A radar frame hangs beside an inspection robot and must lean 15 degrees either way to match a channel's wall; this piece reaches out from the height-adjusting carriage and carries the hinge. Measured along its centreline from the end near the post, the carriage plate lies against its rear face with M8 threads at 17 and 47 mm, and a 10 mm hinge pin crosses it from front to rear at 93 mm. The hinge block surrounds it with a window 40.4 mm wide and 48.9 mm high, which must come to rest on it at full lean, and a plate that swings with the block lies 18 mm beyond the pin. It carries 50 N at the pin and up to 6 N m in the lean direction, in wet silt, and five are built a year.

The hinge window already suits a 40 mm square, and standard 40 x 40 slotted profile in 6063-T6 gives that with true faces as it is bought. No milling is needed: the faces themselves stop the lean at 15°.

The length is 103 mm, which leaves 10 mm beyond the pin. At full lean the end corner reaches 10 cos 15° + 20 sin 15° = 14.8 mm, so it clears the swinging plate by 3.2 mm.

Two 9 mm holes take M8 bolts right through to the carriage plate. Their middle is 61 mm from the pin, so the pair resists 6 + 50 × 0.061 = 9 N m, about 300 N a bolt at 30 mm spacing; with its half of the 50 N, the bolt nearer the pin takes about 330 N. The pin's hole is reamed to 10 mm. It is wider than the slot's mouth, so the pin bears on the slot's lips as well as on the core.

CAD program (CadQuery, mm):

```python
"""Arm."""

import cadquery as cq

CLEAR = {2: 2.2, 2.5: 2.9, 3: 3.4, 4: 4.5, 5: 5.5, 6: 6.6, 8: 9, 10: 11}
PROFILE, PROFILE_R, PROFILE_CORE = 40, 4.5, 6.8  # 40 x 40, slot 8
SLOT_W = 8.2
SLOT_LIP = 4.5
SLOT_ROOM = 20
SLOT_DEPTH = 13
ARM_L = 103
ARM_PIVOT = 93
ARM_BOLTS = (17, 47)
PIN_D = 10


def profile(length):
    half = PROFILE / 2
    lip, floor = half - SLOT_LIP, half - SLOT_DEPTH
    slot = [(half + 1, SLOT_W / 2), (lip, SLOT_W / 2), (lip, SLOT_ROOM / 2), (11.6, SLOT_ROOM / 2), (floor, 5.4)]
    body = cq.Workplane("XY").rect(PROFILE, PROFILE).extrude(length).edges("|Z").fillet(PROFILE_R)
    groove = cq.Workplane("XY").polyline(slot + [(x, -y) for x, y in reversed(slot)]).close().extrude(length)
    for i in range(4):
        body = body.cut(groove.rotate((0, 0, 0), (0, 0, 1), 90 * i))
    corners = cq.Workplane("XY").rarray(30, 30, 2, 2).rect(6.2, 6.2).extrude(length).edges("|Z").fillet(2)
    core = cq.Workplane("XY").circle(PROFILE_CORE / 2).extrude(length)
    return body.cut(corners).cut(core)


def holes(points, d, plane="XY"):
    """Circles of one size, to be cut through a piece."""
    return cq.Workplane(plane).pushPoints(points).circle(d / 2)


arm = (
    profile(ARM_L)
    .cut(holes([(0, z) for z in ARM_BOLTS], CLEAR[8], "YZ").extrude(PROFILE, both=True))
    .cut(holes([(0, ARM_PIVOT)], PIN_D, "YZ").extrude(PROFILE, both=True))
)

result = arm
```
